Inside a hollow spindle shaft, a stack of disc springs pulls the tool in by way of a drawbar. Between the stack and the shaft we need a seat for the springs, which also keeps the drawbar from turning.

The shaft's bore steps from 21 mm up to 25.5 mm; count rearward from that step. The seat goes in from the rear. The stack begins at 12 mm: its discs are 23 mm outside and 12.2 mm inside, and the first one stands on its outer rim. They press with 2.9 kN at least and 4.1 kN when the gripper is open, and their edges rub a little at every tool change.

The drawbar is 12.1 mm thick, with two flats 10.4 mm apart. It slides 8 mm, and the flats stay in reach from 0 to 14.5 mm throughout. A part on the bar comes within 0.5 mm of the step from the front. The shaft turns at up to 24,000 rpm. We make 1,500 spindles a year.

The discs' rims would wear a soft seat, so this sleeve is turned from 42CrMo4 and nitrided. Its hole runs right through, which lets a broach cut the two flats in one pass.

- **Outside:** 25.4 mm, 0.1 mm under the shaft's bore. A 0.4 mm chamfer on the front edge leads it in from the rear.
- **Length:** 12 mm, from the step to the first disc. It stays inside the reach of the drawbar's flats over the whole stroke, and nothing stands out in front of the step.
- **Seat:** the first disc's 23 mm rim lies straight behind the step, so the sleeve is squeezed and hardly bent. On the step, 4,100 N over 129 mm² gives 32 MPa.
- **Hole:** 12.2 mm round, with flats 10.5 mm apart. The bar slides with 0.1 mm of play but can't turn.

The sleeve has no key of its own. With a friction of 0.1, the springs hold it on the step against 2,910 × 0.1 × 0.0114 = 3.3 Nm.

The part in OpenSCAD (millimetres):

```openscad
// Sleeve. The discs press it onto the shaft's step, and its flats keep the drawbar from turning.

$fn = 96;

STACK_BORE = 25.5;
SLIDE_PLAY = 0.1;
SLEEVE_L = 12;
DRAWBAR_D = 12.1;
DRAWBAR_FLATS = 10.5;
BEVEL = 0.4;
eps = 0.01;

// A rod from z0 to z1 with its lower edge chamfered.
module rod(d, z0, z1, bevel) {
    translate([0, 0, z0])
        cylinder(h = bevel, r1 = d / 2 - bevel, r2 = d / 2);
    translate([0, 0, z0 + bevel])
        cylinder(h = z1 - z0 - bevel, d = d);
}

module sleeve_hole() {
    intersection() {
        circle(d = DRAWBAR_D + SLIDE_PLAY);
        square([2 * DRAWBAR_D, DRAWBAR_FLATS], center = true);
    }
}

difference() {
    rod(STACK_BORE - SLIDE_PLAY, 0, SLEEVE_L, BEVEL);
    translate([0, 0, -eps])
        linear_extrude(SLEEVE_L + 2 * eps)
            sleeve_hole();
}
```
